The upper downhill end of a stairlift's carriage needs a cover over the barrier arm's bearings and lock. Heights are above the floor, depths in front of the rail plane, and widths outward from the carriage's side.

It continues the head cover beside it: front at 196.5 depth, stepping out to a nose at 238 above 903 height, then a 130 radius to a top at 1,135. It should lie within 5 mm inside that outline at the joint. Its back may not pass 83 depth. A side cover ends below it at 844 height.

The arm's axis is at 148 depth and 962 height. Its 40 mm hub turns through the cover, and a 66 mm collar on the hub starts at 89 width. Inside, bearing plates reach 62 width, between 886 and 1,038 height. Two M5 screws through the carriage's side hold the cover, one at 135 depth and 1,050 height, the other at 174 depth and 865 height.

It sees knocks and cleaning, no steady load. 300 a year, with little money for tools.

300 covers a year are few to spread an injection mould's cost over, so this is a vacuum-formed ABS shell, 2.5 mm thick. Drawn 87 mm deep, the sheet over the tool's mouth stretches from about 395 to 1,050 cm², or 2.7 times. It must therefore start near 7 mm thick, and the walls will vary about those 2.5 mm.

Forming wants leaning walls. From the joint outward the front and back lean by about 3 degrees, the nose by 6 and the top by nearly 8. The shell comes off its tool, and the carriage gets a tapered end. The outer edges are rounded to 5 mm, so the sheet does not thin to nothing there and nobody meets a sharp corner.

The end wall stands 87 mm out. That leaves over 20 mm inside to the bearing plates, and 2 mm outside to the turning collar. The hub's hole is 42 mm, 1 mm clear all round, and the collar hides it.

The two screws need no holes in the shell. They enter 16 mm ABS bosses, separate parts 84.5 mm long and tapped M5, which are glued to the inside of the end wall.

The shell is trimmed open toward the carriage, and at the bottom at 845 mm, 1 mm above the side cover.

The model, in build123d:

```python
"""Arm cap. X is the depth, Y the height and Z the width outward, each from the brief's datum."""

import functools
import math
from build123d import *

BACK = 84  # rail plane to the chassis
HATCH_BOSSES = [(-172, 1052), (-104, 890)]
SEAM = 268
HALF = 355
FRONT = 194
SKIRT_Z, CREASE_Z, HEAD_TOP, NOSE, BARREL_R, SHELL = 845, 903, 1135, 238, 130, 2.5
PANEL_Z = 1024
PANEL_DEPTH = 216
PANEL_TILT = 15
AXIS_Y = -148
AXIS_Z = 962
HUB_D = 40
DOWNWARD = (Align.CENTER, Align.CENTER, Align.MAX)


def outline(*corners):
    """A polygon; a third number rounds that corner, or chamfers it if it is negative."""
    with BuildSketch() as sketch:
        Polygon(*[c[:2] for c in corners], align=None)
        for x, y, size in (c for c in corners if len(c) > 2):
            corner = sketch.vertices().sort_by_distance((x, y, 0))[0]
            fillet(corner, size) if size > 0 else chamfer(corner, -size)
    return sketch.sketch


def drill(places, d, depth, head=0):
    """Holes down from the places, with a 90 degree countersink if a head is given."""
    with Locations(*places):
        Cylinder(d / 2, depth, align=DOWNWARD, mode=Mode.SUBTRACT)
        if head:
            Cone(d / 2, head / 2, (head - d) / 2, align=DOWNWARD, mode=Mode.SUBTRACT)


def barrel(back, front, nose, top, radius, inset, recessed=False):
    """The head's side profile, as depth and height; recessed is for the head cover only."""
    low = SKIRT_Z - 15
    with BuildSketch() as profile:
        add(outline((back, low), (front, low), (front, CREASE_Z - 24, 6), (nose, CREASE_Z, 6), (nose, top - 14, radius), (back, top, 8)))
        if recessed:
            lean = math.tan(math.radians(PANEL_TILT))
            knee = PANEL_Z - (PANEL_DEPTH - front) / lean
            add(outline((front, low), (front, knee, 60), (PANEL_DEPTH + 100 * lean, PANEL_Z + 100), (2 * nose, PANEL_Z + 100), (2 * nose, low)), mode=Mode.SUBTRACT)
        if inset:
            offset(amount=-inset, kind=Kind.INTERSECTION)
    return profile.sketch


@functools.cache
def cap_body(inset, hand=1):
    """A grey end cap as a solid, or the room inside it."""
    with BuildPart() as body:
        root = Plane.XY.offset(-10) * barrel(BACK - 0.5, FRONT + 3, NOSE - 1, HEAD_TOP - 3, BARREL_R - 2, inset)
        end = Plane.XY.offset(HALF - SEAM - inset) * barrel(BACK + 4.5, FRONT - 2, NOSE - 11, HEAD_TOP - 16, BARREL_R - 12, inset)
        loft([root, end], ruled=True)
        fillet(body.faces().sort_by(Axis.Z)[-1].edges(), 5 - inset)
        if hand < 0:
            mirror(about=Plane.YZ, mode=Mode.REPLACE)
    return body.part


hand = 1

with BuildPart() as shell:
    add(cap_body(0, hand))
    add(cap_body(SHELL, hand), mode=Mode.SUBTRACT)
    with Locations((0, SKIRT_Z, 1)):
        Box(600, 400, 300, align=(Align.CENTER, Align.MIN, Align.MIN), mode=Mode.INTERSECT)
    if hand > 0:
        drill([(-AXIS_Y, AXIS_Z, HALF - SEAM)], HUB_D + 2, SHELL)
    else:
        drill([(*p, HALF - SEAM) for p in HATCH_BOSSES], 5.5, SHELL)

result = shell.part
```
